- End support of a motor-turned air capacitor; two per capacitor, two capacitors per generator, 1,200 a year.
- Datum: the rotor's axis, in mm.
- Rotor bearing: flanged bush, 10 outside, shank 8 long, pressed in.
- Stator: held by M4 screws through this part at ±28 across, 28 below the axis. Their position to the bearing keeps the rotor parallel to the stator, with plate gaps of 0.5.
- Case floor: 65 below the axis, earthed; M4 screws come up at ±22.
- Front support only: a 4 mm steel pin on the rotor's wheel, at radius 9.5, enters up to 4 deep. It hangs straight down at mid-travel and must be stopped at 90° each way, with 172 N.
- Rear support only: a contact spring on two M3 screws, ±4 across, 30 below the axis.
- Up to 2.5 kV peak at 13.56 MHz between bearing and stator, and from bearing to floor.
- The next capacitor's axis is 80 away.

A metal end plate would short the rotor to the stator, so the frame itself is the insulator: G10 glass-epoxy, 8 mm thick, which also suits the bush's shank. Bush flange and stator pillars stay more than 25 mm apart. The closest place is behind, where the contact spring is at the bearing's voltage too: its foot, 16 mm wide, comes within 16 mm of the heads of the stator's screws. That is still ample for 2.5 kV.

A 0.5 mm plate gap needs a shaft parallel to the stator's rods, so bearing and stator holes must lie alike in both frames. They are therefore milled and reamed in one clamping.

The travel stop is a curved slot, 5 mm wide on a 9.5 mm radius. Its end centres lie at 87°, because the 4 mm pin runs 3° further before it touches. The load spreads over 4 × 4 mm, so 172 N gives 11 MPa.

All four frames are alike. The slot works only in front and the M3 holes only behind, but one program and one stock item serve both.

The M4 threads enter the lower edge, 12 mm deep, with 2 mm of laminate on either side. This is the weak place: the edge could split, so the frame's faces are clamped between flat jaws while the holes are drilled and tapped. Drilling 15 mm deep only keeps the tap off the bottom.

The part in FreeCAD (millimetres):

```python
"""Capacitor frame."""

import math
import FreeCAD as App
import Part
from FreeCAD import Vector

T = 2
BASE_Z = 3
FLOOR = BASE_Z + T
CAP_Z = 70
ROD_AT = 28
ROD_HOLE = 4.1
RODS = [(-ROD_AT, -ROD_AT), (ROD_AT, -ROD_AT)]
FRAME_W, FRAME_T, FRAME_TOP, FRAME_R, FRAME_FEET, FRAME_TAP, FRAME_DRILL = 70, 8, 14, 6, 44, 12, 15
BUSH_D = 10
FOOT_AT = 30
FOOT_PITCH = 8
FOOT_HOLES = [(-FOOT_PITCH / 2, -FOOT_AT), (FOOT_PITCH / 2, -FOOT_AT)]
SWING = 90
STOP_R = 9.5
STOP_D = 4
STOP_SLOT = 5
STOP_ARC = SWING - 2 * math.degrees(math.asin((STOP_SLOT - STOP_D) / 4 / STOP_R))


def polar(radius, degrees):
    a = math.radians(degrees)
    return Vector(radius * math.cos(a), radius * math.sin(a), 0)


foot = FLOOR - CAP_Z
frame = Part.makeBox(FRAME_W, FRAME_TOP - foot, FRAME_T, Vector(-FRAME_W / 2, foot, 0))
corners = [e for e in frame.Edges
           if abs(e.CenterOfMass.z - FRAME_T / 2) < 1e-6 and e.CenterOfMass.y > 0]
frame = frame.makeFillet(FRAME_R, corners)

# the slot's ends stop the pin on the rotor's wheel
start, end = -90 - STOP_ARC, -90 + STOP_ARC
inner, outer = STOP_R - STOP_SLOT / 2, STOP_R + STOP_SLOT / 2
start_tip = polar(STOP_R, start) + polar(STOP_SLOT / 2, start - 90)
end_tip = polar(STOP_R, end) + polar(STOP_SLOT / 2, end + 90)
slot = Part.Wire([
    Part.Arc(polar(outer, start), polar(outer, -90), polar(outer, end)).toShape(),
    Part.Arc(polar(outer, end), end_tip, polar(inner, end)).toShape(),
    Part.Arc(polar(inner, end), polar(inner, -90), polar(inner, start)).toShape(),
    Part.Arc(polar(inner, start), start_tip, polar(outer, start)).toShape(),
])
cuts = [Part.Face(slot).extrude(Vector(0, 0, FRAME_T))]

cuts.append(Part.makeCylinder(BUSH_D / 2, FRAME_T))
for x, y in RODS:
    cuts.append(Part.makeCylinder(ROD_HOLE / 2, FRAME_T, Vector(x, y, 0)))
for x, y in FOOT_HOLES:
    cuts.append(Part.makeCylinder(1.5, FRAME_T, Vector(x, y, 0)))
for x in (-FRAME_FEET / 2, FRAME_FEET / 2):
    at = Vector(x, foot, FRAME_T / 2)
    cuts.append(Part.makeCylinder(2, FRAME_TAP, at, Vector(0, 1, 0)))
    cuts.append(Part.makeCylinder(1.65, FRAME_DRILL, at, Vector(0, 1, 0)))

for tool in cuts:
    frame = frame.cut(tool)

result = frame.removeSplitter()
Part.show(result)
```
